This ring joins a robot's upper-arm tube to its shoulder joint. From the end face of the joint's socket, the socket goes 15 mm deep at 183 mm H7, to a floor 4 mm wide. Twenty-four M5 x 16 countersunk screws come in radially at half depth from a 195 mm seat, every 15° starting at 7.5°, and a 4 mm pin sits at 0°. A rubber band, 200 mm across, covers them and ends 1 mm beyond the socket. The aluminium tube, 160 mm across with a 3 mm wall, begins 48 mm beyond it. A plug bracket needs two M3 threads on the socket side, 84 mm off the axis at ±90°. Cables pass through the middle. The shoulder brake can put 1010 Nm of bending into the ring, hose spray reaches the seam, and 1,000 are needed a year.

The ring has to lead 1010 Nm from a thin tube into a wide socket. It is turned from thick 6061 tube, which welds to the arm's tube. A 153.7 mm pilot centres that tube with 0.3 mm of play. The neck beside the weld is 6 mm thick and sees 1010 Nm / 108,000 mm³ = 9 MPa. The weld itself is only as thick as the tube, 3 mm, and sees 1010 Nm / 57,000 mm³ = 18 MPa, far below the 100 MPa or so at which welded 6061 yields.

The outside flares from 160 to 200 mm over 31 mm, with 15 and 6 mm blends, so the section has no sharp step.

The spigot is 182.98 mm across, 0.02 mm under the socket. Its wall is 10.5 mm, which gives the M5 screws two diameters of thread, and the 162 mm bore keeps their tips out of the cable space. A groove 1.2 mm deep in its end face holds an O-ring against the socket's floor. The screw holes run through to the cable space and bypass that O-ring, so the screws are set with threadlocker, which seals their threads. The shoulder stops 1.5 mm from the socket, clear of the band. Spigot and holes are finished after welding, because the heat pulls them out of line.

The model, in CadQuery:

```python
"""Upper root ring."""

import math
import cadquery as cq

LEAD_IN = 0.5
EDGE_BREAK = 0.4  # on cut edges that a hand meets
PRESS = 0.02  # interference, on the diameter
SEAM_GAP = 1.5
SEAM_PLAY = 0.02  # least play of a spigot in its H7 socket, on the diameter
CORD_GROOVE = 2
CORD_DEPTH = 1.2
SOCKET_FLOOR = 4
DOWEL, DOWEL_LENGTH = 4, 10
METRIC = {3: (0.5, 2.5)}  # pitch, core

# the large seam
seam_r, seat, bore, depth, count, m, screw = 100, 97.5, 91.5, 15, 24, 5, 16
spigot = bore - SEAM_PLAY / 2
step = bore - SOCKET_FLOOR
groove = step + (SOCKET_FLOOR - CORD_GROOVE) / 2
inner = seat - max(screw, DOWEL_LENGTH + 3) - 0.5

# the upper tube's root end
r, land, flare = 80, 7, 38
TUBE_WALL, RING_NECK, RING_PILOT, WELD_PLAY = 3, 10, 6, 0.3


def around(count, first=0):
    return [first + 360 * k / count for k in range(count)]


def polar(r, angle):
    return (r * math.cos(math.radians(angle)), r * math.sin(math.radians(angle)))


def tap_room(m):
    """How far the tap drill goes past the thread."""
    return 3 * METRIC[m][0]


def end_ring_profiles():
    """An end ring's spigot side, its tube side and its bore, each from an end inward."""
    c, seam, pilot = 1, flare + RING_NECK, r - TUBE_WALL - WELD_PLAY / 2
    top, tube_bore = seam + RING_PILOT, r - 2 * TUBE_WALL
    spigot_side = [(spigot - LEAD_IN, -depth), (spigot, LEAD_IN - depth), (spigot, SEAM_GAP), (seam_r - EDGE_BREAK, SEAM_GAP), (seam_r, SEAM_GAP + EDGE_BREAK)]
    tube_side = [(pilot - c, top), (pilot, top - c), (pilot, seam), (r, seam), (r, flare), (seam_r, land)]
    return spigot_side, tube_side, [(tube_bore, top), (tube_bore, flare), (inner, land), (inner, -depth)]


spigot_side, tube_side, inside = end_ring_profiles()
points = spigot_side + tube_side[::-1] + inside
section = (
    cq.Sketch()
    .polygon(points + points[:1])
    .vertices(cq.selectors.NearestToPointSelector((seam_r, land, 0)))
    .fillet(6)
    .reset()
    .vertices(cq.selectors.NearestToPointSelector((r, flare, 0)))
    .fillet(15)
    .reset()
)
part = cq.Workplane("XZ").placeSketch(section).revolve(360, (0, 0, 0), (0, 1, 0))

# O-ring groove
part = part.cut(
    cq.Workplane("XY", origin=(0, 0, -depth))
    .circle(groove + CORD_GROOVE)
    .circle(groove)
    .extrude(CORD_DEPTH)
)

# screw holes through the spigot
screw_hole = (
    cq.Workplane("YZ", origin=(inner - 1, 0, -depth / 2))
    .circle(m / 2)
    .extrude(spigot - inner + 2)
)
for angle in around(count, 180 / count):
    part = part.cut(screw_hole.rotate((0, 0, 0), (0, 0, 1), angle))

# dowel hole
dowel_r, dowel_end = (DOWEL - PRESS) / 2, seat - DOWEL_LENGTH - 1
part = part.cut(
    cq.Workplane("XZ", origin=(0, 0, -depth / 2))
    .polyline([(seat + 1, 0), (seat + 1, dowel_r), (dowel_end, dowel_r), (dowel_end - 0.28 * DOWEL, 0)])
    .close()
    .revolve(360, (0, 0, 0), (1, 0, 0))
)

# bracket screws
threads = [polar(inner + 3, a) for a in (90, 270)]
for d, length in ((3, 7), (METRIC[3][1], 7 + tap_room(3))):
    part = part.cut(
        cq.Workplane("XY", origin=(0, 0, -depth))
        .pushPoints(threads)
        .circle(d / 2)
        .extrude(length)
    )

result = part
```
